- Insulating carrier of an eight-pole plug-in screw terminal, 5 mm pitch, within 40 × 13 × 15 mm.
- Datum: back face at board level; F forward, U up, mm.
- Eight clamps, 3.8 wide, corners R0.4, F4.4–9.1, U0.65–6.65, inserted from the front; each passes on 0.4 N·m about its screw.
- On each clamp: contact strip to U6.95, then a 0.1 leaf, 3.4 wide, from F5.45 to a fold at F9.7.
- Behind each: socket 3.6 wide, F0.74–4.4, U2.9–6.95, pushed up with 5.5 N; a front jaw and a sprung rear jaw grip the pin.
- Screws at F7.25: head rim Ø3.6 × 0.6, underside U7.25–11.45; never to fall out.
- Pins Ø1.3 at F2.25, from a bar 2.6 × 2; 2 mm test plug from above.
- Marker tongues slide down into both ends: dovetail 3/4 wide, 1 deep, 5 long.
- V-0; 3 mm air between poles; 300,000 a year.

Eight clamps must go in from the front and then stand firm against the driver. I mould one piece in PA6 V0, with a front slide for all pockets, so each pocket narrows rearwards at 0.5°.

From F8.9 back, the pocket follows the clamp's rounded section with 0.02 to 0.06 mm play a side. A step at F4.4 stops the clamp. Behind the leaf the ceiling drops to 0.05 mm above the strip and takes the pins' push.

Dividers are 0.6 mm thick at the windows. Beside the open folds they reach F11.4, 1.7 mm beyond them, for air distance. The end walls are only about 0.5 mm, because 40 mm leaves no more.

Three ribs in each well leave 3.45 mm for the 3.6 mm head rim and hold it by friction. They run to the well's foot, so the core pin draws.

Below, funnels lead the pins from a 2.2 mm deep channel into 1.45 mm holes. Above, 3.2 mm holes admit the test plug. The end recesses are 1.05 mm deep.

CAD program (FreeCAD, mm):

```python
"""Housing. Origin: middle of the row, at the back face and board level; F runs along -y, U along z."""

import FreeCAD as App
import Part
from FreeCAD import Vector
from math import radians, tan

poles = 8
pitch = 5
length = poles * pitch
pole_xs = [(i - (poles - 1) / 2) * pitch for i in range(poles)]
screw_y = -7.25
pin_y = -2.25
draft = 0.5
lean = tan(radians(draft))
height = 13
depth = 11.4
ledge_z = 7.9  # the mould parts here
top_front_y = -9.45
front_y = -10.7  # foot of the marking face, and the set-back lower front
step_z = 4.0
step_rise = 0.6
toe_run, toe_rise, toe_r = 1.2, 0.35, 3
edge_r, top_r, foot_r, rim_r = 0.25, 0.2, 0.15, 0.1
channel_w, channel_h = 3.1, 2.2  # takes a 5 mm pin strip whose bar is up to 2.6 wide
channel_r, channel_flare = 0.6, 0.1
skirt_t, skirt_z = 0.6, 0.3
dovetail_y, dovetail_deep = -3.2, 1.05
dovetail_mouth, dovetail_floor = 3.1, 4.1
dovetail_lead, dovetail_flare = 0.8, 0.25
body_w, body_h, body_r = 3.8, 6, 0.4  # drawn bar
body_l = 4.7
body_y, body_z = -9.1, 0.65  # front face and underside
roof_z = body_z + body_h
stop_y = body_y + body_l
socket_t = 0.3
tongue_z = roof_z + socket_t
guard_w = 3.4
leg_y = -5.45
well_d = 3.85
rib_count = 3
rib_w, rib_opening = 0.65, 3.45  # the head's rim is drawn a little into them
rib_top, rib_ramp = 12.5, 0.2  # the ribs run on to the well's foot
rib_angles = [30, 10, 15, 80, 95, 65, 30, 75]  # each well's core pin stands at its own angle
probe_d = 3.2  # open down to the jaws, for long pins and a 2 mm test plug
probe_flat_x = 18.3
pin_hole_d = 1.45  # for round header pins of up to 1.3 mm
funnel_d, funnel_h = 2.2, 0.3
seat_play = 0.08  # round the metal, at the windows; the draft takes most of it
divider_t, end_t = 0.6, (pitch - body_w) / 2 - seat_play
floor_z, ceiling_z = body_z - seat_play, 7.2
guide_h, guide_ramp = 1.0, 0.8
low_guide_y, top_guide_y = -9.9, -10.7  # where the guides begin
cheek_y = -8.9
hold_ramp, hold_play = 0.5, 0.05  # behind the leaf the ceiling comes down to the contact strip, and takes the pin's push
chamber_z, chamber_y = 2.7, -0.6  # floor and back of the socket's chamber
backstop_y, backstop_z = -0.9, 5.8  # keeps a test plug from overstraining the rear jaw


def prism(points, direction):
    """A closed outline, extruded."""
    return Part.Face(Part.makePolygon(points + points[:1])).extrude(direction)


def side_prism(outline):
    """An outline in y and z, extruded over the whole length."""
    return prism([Vector(-length / 2, y, z) for y, z in outline], Vector(length, 0, 0))


def rounded_rect(x0, x1, y0, y1, r, z):
    """A level rectangle with round corners."""
    corners = [(x1 - r, y1 - r, 0), (x0 + r, y1 - r, 90), (x0 + r, y0 + r, 180), (x1 - r, y0 + r, 270)]
    arcs = [Part.makeCircle(r, Vector(x, y, z), Vector(0, 0, 1), a, a + 90) for x, y, a in corners]
    edges = []
    for arc, following in zip(arcs, arcs[1:] + arcs[:1]):
        edges += [arc, Part.makeLine(arc.Vertexes[-1].Point, following.Vertexes[0].Point)]
    return Part.Wire(edges)


def rounded_block(x0, x1, y0, y1, r, start, end):
    """A block with round corners that narrows by the draft from z = start to z = end."""
    wires = [
        rounded_rect(x0 + inset, x1 - inset, y0 + inset, y1 - inset, r - inset, z)
        for z, inset in ((start, 0), (end, abs(end - start) * lean))
    ]
    return Part.makeLoft(wires, True, True)


def window_block(left, right, bottom, top, end_y):
    """A sharp-cornered block that narrows by the draft from the front to end_y."""
    inset = (depth + end_y) * lean
    return Part.makeWedge(left, -depth, bottom, bottom + inset, left + inset,
                          right, end_y, top, top - inset, right - inset)


def x_edges(shape, y, z):
    """The edges that run along x at the given y and z."""
    return [e for e in shape.Edges
            if all(abs(v.Y - y) < 1e-5 and abs(v.Z - z) < 1e-5 for v in e.Vertexes)]


def top_face(shape):
    return max(shape.Faces, key=lambda f: f.CenterOfMass.z)


def make_pockets():
    """The room for the eight contact sets, open to the front."""
    blocks = []
    for x in pole_xs:
        left = max(x - (pitch - divider_t) / 2, end_t - length / 2)
        right = min(x + (pitch - divider_t) / 2, length / 2 - end_t)
        blocks.append(window_block(left, right, floor_z, ceiling_z, cheek_y))
    pockets = Part.makeCompound(blocks)

    # guides on both sides of each divider lead the bodies in
    half = end_t + (depth + cheek_y) * lean
    guides = []
    for start, z in ((low_guide_y, floor_z), (top_guide_y, ceiling_z - guide_h)):
        side = [(divider_t / 2, start), *[(half + (y - cheek_y) * lean, y) for y in (start + guide_ramp, cheek_y)]]
        outline = side + [(-u, v) for u, v in side[::-1]]
        for x in pole_xs[:-1]:
            guides.append(prism([Vector(x + pitch / 2 + u, v, z) for u, v in outline], Vector(0, 0, guide_h)))
    pockets = pockets.cut(guides)

    # the seats follow the bodies' corners, so that each wall is braced at floor and ceiling
    seat_h = body_h + 2 * seat_play
    seat_half = body_w / 2 + seat_play
    guard_half = guard_w / 2 + seat_play
    seats = []
    guards = []
    for x in pole_xs:
        seat = rounded_block(x - seat_half, x + seat_half, floor_z, floor_z + seat_h,
                             body_r + seat_play, depth, -chamber_y)
        seats.append(seat.rotated(Vector(0, 0, 0), Vector(1, 0, 0), 90))
        guards.append(window_block(x - guard_half, x + guard_half, ceiling_z - guide_h, ceiling_z, chamber_y))
    pockets = pockets.fuse(seats + guards)

    # a step stops the body, a ledge backs the rear jaw, and the ceiling drops to just above the contact strip
    hold_z = tongue_z + hold_play
    step = Part.makeBox(length, depth, chamber_z, Vector(-length / 2, stop_y, 0))
    backstop = Part.makeBox(length, depth, height, Vector(-length / 2, backstop_y, backstop_z))
    hold = side_prism([(leg_y, ceiling_z), (leg_y + hold_ramp, hold_z),
                       (0, hold_z + (leg_y + hold_ramp) * lean), (0, ceiling_z)])
    return pockets.cut(step).cut(backstop).cut(hold).removeSplitter()


half = length / 2
top_in = (height - ledge_z) * lean

# the upper storey with its sloping marking face
sections = [
    rounded_rect(inset - half, half - inset, front, -inset, edge_r, z)
    for z, inset, front in ((ledge_z, 0, front_y), (height, top_in, top_front_y))
]
housing = Part.makeLoft(sections, True, True)
housing = housing.makeFillet(top_r, top_face(housing).Edges)

# the lower storey: ledge, stepped front and rounded toe
side_view = side_prism([(front_y + toe_run, 0), (0, 0), (0, ledge_z), (-depth, ledge_z), (-depth, step_z),
                        (front_y, step_z - step_rise), (front_y, toe_rise)])
side_view = side_view.makeFillet(edge_r, x_edges(side_view, -depth, ledge_z))
side_view = side_view.makeFillet(toe_r, x_edges(side_view, front_y + toe_run, 0))
lower = rounded_block(-half, half, -depth, 0, edge_r, ledge_z, 0).common(side_view)
housing = housing.fuse(lower)

# channel for the pin strip, behind it the skirt
wall_y = -skirt_t - channel_w
channel = side_prism([(wall_y - channel_flare, 0), (0, 0), (0, skirt_z), (-skirt_t, skirt_z),
                      (-skirt_t - channel_h * lean, channel_h), (wall_y, channel_h)])
housing = housing.cut(channel)
housing = housing.makeFillet(channel_r, x_edges(housing, wall_y - channel_flare, 0))
foot = []
for e in housing.Edges:
    c = e.CenterOfMass
    if abs(c.x) > half - rim_r and c.z < step_z and c.y < wall_y:
        foot.append(e)
housing = housing.makeFillet(foot_r, foot)

# a dovetail recess in each end, with a lead-in
for way in (-1, 1):
    wires = []
    for z, flare in ((ledge_z, 0), (height - dovetail_lead, 0), (height, dovetail_flare)):
        grow = (z - ledge_z) * lean
        side = [(way * half, dovetail_mouth / 2 + grow + flare),
                (way * (half - dovetail_deep - grow), dovetail_floor / 2 + 2 * grow)]
        outline = side + [(u, -v) for u, v in side[::-1]]
        points = [Vector(u, dovetail_y + v, z) for u, v in outline]
        wires.append(Part.makePolygon(points + points[:1]))
    housing = housing.cut(Part.makeLoft(wires, True, True))

# screw wells
drop = height - tongue_z
wells = [
    Part.makeCone(well_d / 2 - drop * lean, well_d / 2, drop, Vector(x, screw_y, tongue_z))
    for x in pole_xs
]
housing = housing.cut(wells)

# probe holes over the sockets; the end ones have a flat beside the dovetail
flat_foot_x = probe_flat_x - drop * lean
flats = prism([Vector(-flat_foot_x, -depth, tongue_z), Vector(flat_foot_x, -depth, tongue_z),
               Vector(probe_flat_x, -depth, height), Vector(-probe_flat_x, -depth, height)],
              Vector(0, 2 * depth, 0))
probes = [
    Part.makeCone(probe_d / 2 - drop * lean, probe_d / 2, drop, Vector(x, pin_y, tongue_z)).common(flats)
    for x in pole_xs
]
housing = housing.cut(probes)
top = top_face(housing)
rims = [e for rim in top.Wires if not rim.isSame(top.OuterWire) for e in rim.Edges]
housing = housing.makeFillet(rim_r, rims)

# pin holes, with funnels from the channel
funnel = Part.makeCone(funnel_d / 2, pin_hole_d / 2, funnel_h, Vector(0, pin_y, channel_h))
pin_hole = funnel.fuse(
    Part.makeCylinder(pin_hole_d / 2, chamber_z - channel_h - funnel_h, Vector(0, pin_y, channel_h + funnel_h))
)
for x in pole_xs:
    housing = housing.cut(pin_hole.translated(Vector(x, 0, 0)))

# ribs all down each well grip the head's rim and keep the screw captive
inner, outer = rib_opening / 2, well_d / 2
rib = prism([Vector(u, -rib_w / 2, z) for u, z in
             ((outer, tongue_z), (outer, rib_top), (inner, rib_top - rib_ramp), (inner, tongue_z))],
            Vector(0, rib_w, 0))
ribs = []
for x, angle in zip(pole_xs, rib_angles):
    for i in range(rib_count):
        turned = rib.rotated(Vector(0, 0, 0), Vector(0, 0, 1), angle + i * 360 / rib_count)
        ribs.append(turned.translated(Vector(x, screw_y, 0)))
housing = housing.fuse(ribs)

housing = housing.cut(make_pockets())

result = housing
Part.show(result)
```
